This is the last housing of a robot's wrist. It swings ±120° in a fork and carries the tool's spindle. Datum: where tilt axis and spindle cross.

- Fork: 47 mm wide, with room for 130 mm across; round the tilt axis it opens to 72 mm. From the front, a slot 52 mm wide and 66 high leads in to that opening. In front, and from 41 mm above and below the datum, the fork is cut away, so that a nose can swing past the 130 mm.
- Tilt axis, left: a bevel wheel with a 38 mm spigot, on a face at 25 mm. Right: a bearing stub with a 44 mm spigot, also at 25 mm. Both must be bolted on and clocked.
- Spindle, toward the tool: a 35 mm bearing cup backed at 39.75 mm; a 37 mm cup backed at 49 mm; then a 37 mm seal. The turning flange starts at 72 mm.
- Two mitre gears, 43 mm across, meet at the centre and must get in.
- Peak torques: 85 Nm about the tilt axis, 170 Nm across it.
- Setting zero: a 6 mm pin through the flange, 25 mm below the spindle's axis, must enter the body. Two M6 screws, 22 mm apart on the rim and 32.5° above the spindle, hold the tilt axis's gauge.
- Holds oil, which it shares with the fork's gear room through the bevel wheel's 25 mm bore. 1,000 a year.

The body has to be light, as it hangs at the far end of the arm, and oil-tight. It is sand-cast in A356, heat-treated to T6 and milled.

- The main shape is a disc, 126 mm across and 44 wide, which clears the fork by 1.5 to 2 mm. Hubs of 63 mm reach out to the two faces.
- The mitres go in through the right-hand spigot's 44 mm bore; the left one is too small. A 44.5 mm room is cut for them at the centre.
- A 37 mm bore from behind lets the spindle's inner cup and nut in, and a cap closes it.
- Each side has six screws, in two groups of three above and below, since a full circle would break into the spindle's bore. A dowel clocks each side.
- A 43 mm nose holds the seal and ends at 70 mm. Its wall is only 3 mm there. The front cup lies behind it in the disc, whose flat sides leave 3.5 mm.

The model, in FreeCAD:

```python
"""Tilt body. The origin is the brief's datum; the tool lies toward -x, left is -y and up is +z."""

import math
import FreeCAD as App
import Part
from FreeCAD import Vector

ORIGIN = Vector(0, 0, 0)
PX = Vector(1, 0, 0)
PY = Vector(0, 1, 0)
NZ = Vector(0, 0, -1)


def polar(radius, angle):
    return radius * math.cos(math.radians(angle)), radius * math.sin(math.radians(angle))


def at_y(y, points):
    return [Vector(p[0], y, p[1]) for p in points]


PITCH = {4: 0.7, 5: 0.8, 6: 1}
DRAFT, LEAD_IN = 1.5, 0.8
BEARING_OUTSIDE = {"32904": 37, "30202": 35}  # ISO 355
BEARING_WIDTH = {"32904": 12, "30202": 11.75}
CUP_SEAT = {name: outside - 0.05 for name, outside in BEARING_OUTSIDE.items()}  # still tight when warm
CAGE_ROOM = {"32904": (32, 2), "30202": (30, 2)}  # diameter and depth left free behind a cup
TILT_D, TILT_RIM, TILT_HUB, TILT_HALF, TILT_NOSE, TILT_NOSE_D = 126, 22, 63, 25, 70, 43
TILT_ANGLES, TILT_DOWEL_ANGLE = (65, 90, 115, 245, 270, 295), 35
BEND_CIRCLE, BEND_PILOT, TRUNNION_CIRCLE, TRUNNION_PILOT = 49, 38, 52, 44
BEND_SCREWS, TRUNNION_SCREWS = [[polar(d / 2, angle) for angle in TILT_ANGLES] for d in (BEND_CIRCLE, TRUNNION_CIRCLE)]
BEND_DOWEL, TRUNNION_DOWEL = [[polar(d / 2, TILT_DOWEL_ANGLE)] for d in (BEND_CIRCLE, TRUNNION_CIRCLE)]
TILT_BORE, MITRE_ROOM, MITRE_ROOM_STEP = 37, 44.5, 15
FLANGE_CONES = (28, 61)
FLANGE_CUPS = (FLANGE_CONES[0] + BEARING_WIDTH["30202"], FLANGE_CONES[1] - BEARING_WIDTH["32904"])
TILT_PLUG, TOOL_CIRCLE = 65, 50
TILT_PLUG_WAY = at_y(0, [polar(1, 180 - TILT_PLUG)])[0]
TILT_HOLE_WAY = at_y(0, [polar(1, 180 - TILT_PLUG / 2)])[0]


def round_solid(points, at, way):
    """(distance along the axis, radius) corners revolved round the axis."""
    out = NZ if abs(way.y) > 0.5 else PY
    corners = [at + way * a + out * r for a, r in points]
    solid = Part.Face(Part.makePolygon(corners + corners[:1])).revolve(at, way, 360)
    if solid.Volume < 0:
        solid.reverse()
    return solid


def sink(spot, way, d, depth):
    """A plain round hole that starts 1 mm above its spot."""
    return round_solid([(-1, 0), (-1, d / 2), (depth, d / 2), (depth, 0)], spot, way)


def stepped(spot, way, d, depth, core, end):
    """A hole that goes on from its depth to its end at the core diameter."""
    return round_solid([(-1, 0), (-1, d / 2), (depth, d / 2), (depth, core / 2), (end, core / 2), (end, 0)], spot, way)


def tap(spot, way, d, depth):
    return stepped(spot, way, d, depth, d - PITCH[d], depth + 2 * PITCH[d])


def ream(spot, way, d, depth):
    return stepped(spot, way, d, depth, d - 0.08, depth + 1)


def tilt_body_casting():
    rim_end = TILT_D / 2 - TILT_RIM * math.tan(math.radians(DRAFT))
    hub_foot = TILT_HUB / 2 - math.tan(math.radians(3))
    hub_end = TILT_HUB / 2 - (TILT_HALF - TILT_RIM + 1) * math.tan(math.radians(3))
    body = round_solid([
        (-TILT_HALF, 0), (-TILT_HALF, hub_end), (-TILT_RIM, hub_foot), (-TILT_RIM, rim_end),
        (0, TILT_D / 2),
        (TILT_RIM, rim_end), (TILT_RIM, hub_foot), (TILT_HALF, hub_end), (TILT_HALF, 0),
    ], ORIGIN, PY)
    nose_foot = -TILT_D / 2 + 8
    nose = round_solid([
        (-TILT_NOSE, 0), (-TILT_NOSE, TILT_NOSE_D / 2), (nose_foot, TILT_NOSE_D / 2), (nose_foot, 0),
    ], ORIGIN, PX)
    return body.fuse(nose).removeSplitter()


# the two pilots, which meet at y = -3
bend_r, trunnion_r = BEND_PILOT / 2, TRUNNION_PILOT / 2
pilots = round_solid([
    (-TILT_HALF - 1, 0),
    (-TILT_HALF - 1, bend_r + LEAD_IN),
    (-TILT_HALF, bend_r + LEAD_IN),
    (-TILT_HALF + LEAD_IN, bend_r),
    (-3, bend_r),
    (-3, trunnion_r),
    (TILT_HALF - LEAD_IN, trunnion_r),
    (TILT_HALF, trunnion_r + LEAD_IN),
    (TILT_HALF + 1, trunnion_r + LEAD_IN),
    (TILT_HALF + 1, 0),
], ORIGIN, PY)

# the spindle's bore, mitre room and bearing seats, from the nose to the back
bore_r, mitre_r = TILT_BORE / 2, MITRE_ROOM / 2
front_r, back_r = CUP_SEAT["32904"] / 2, CUP_SEAT["30202"] / 2
front_cage_r, back_cage_r = CAGE_ROOM["32904"][0] / 2, CAGE_ROOM["30202"][0] / 2
front_cage_end = -FLANGE_CUPS[1] + CAGE_ROOM["32904"][1]
mitre_end = 7 - 2 * MITRE_ROOM_STEP
spindle_room = round_solid([
    (-TILT_NOSE - 1, 0),
    (-TILT_NOSE - 1, front_r + LEAD_IN),
    (-TILT_NOSE, front_r + LEAD_IN),
    (-TILT_NOSE + LEAD_IN, front_r),
    (-FLANGE_CUPS[1], front_r),
    (-FLANGE_CUPS[1], front_cage_r),
    (front_cage_end, front_cage_r),
    (front_cage_end, back_cage_r),
    (-FLANGE_CUPS[0], back_cage_r),
    (-FLANGE_CUPS[0], back_r),
    (-FLANGE_CONES[0] - LEAD_IN, back_r),
    (-FLANGE_CONES[0], back_r + LEAD_IN),
    (-FLANGE_CONES[0], bore_r),
    (mitre_end, bore_r),
    (mitre_end, mitre_r),
    (7, mitre_r),
    (7, bore_r),
    (TILT_D / 2 - 4 - LEAD_IN, bore_r),
    (TILT_D / 2 - 4, bore_r + LEAD_IN),
    (TILT_D / 2 - 4, bore_r + 1.5),
    (TILT_D / 2 + 1, bore_r + 1.5),
    (TILT_D / 2 + 1, 0),
], ORIGIN, PX)

cuts = [pilots, spindle_room]
for hand, screw, holes, dowel in ((-1, 5, BEND_SCREWS, BEND_DOWEL), (1, 4, TRUNNION_SCREWS, TRUNNION_DOWEL)):
    way = Vector(0, -hand, 0)
    cuts += [tap(spot, way, screw, 12.2) for spot in at_y(hand * TILT_HALF, holes)]
    cuts += [ream(spot, way, 4, 5) for spot in at_y(hand * TILT_HALF, [(x, -hand * z) for x, z in dowel])]

cuts.append(sink(Vector(-TILT_D / 2, 0, -TOOL_CIRCLE / 2), PX, 6, 12))  # with the spindle at zero, a pin through the flange's pin hole enters it

# the plug's seat, thread and drilled passage
cuts.append(round_solid([
    (-1, 0), (-1, 10), (4, 10), (4, 5), (14, 5), (14, 4.5), (16, 4.5), (16, 2.5), (46, 2.5), (46, 0),
], TILT_PLUG_WAY * (TILT_D / 2), -TILT_PLUG_WAY))

for y in (-11, 11):  # they hold the tilt axis's zero gauge
    cuts.append(tap(TILT_HOLE_WAY * (TILT_D / 2) + Vector(0, y, 0), -TILT_HOLE_WAY, 6, 8))

result = tilt_body_casting()
for tool in cuts:
    result = result.cut(tool)
Part.show(result)
```
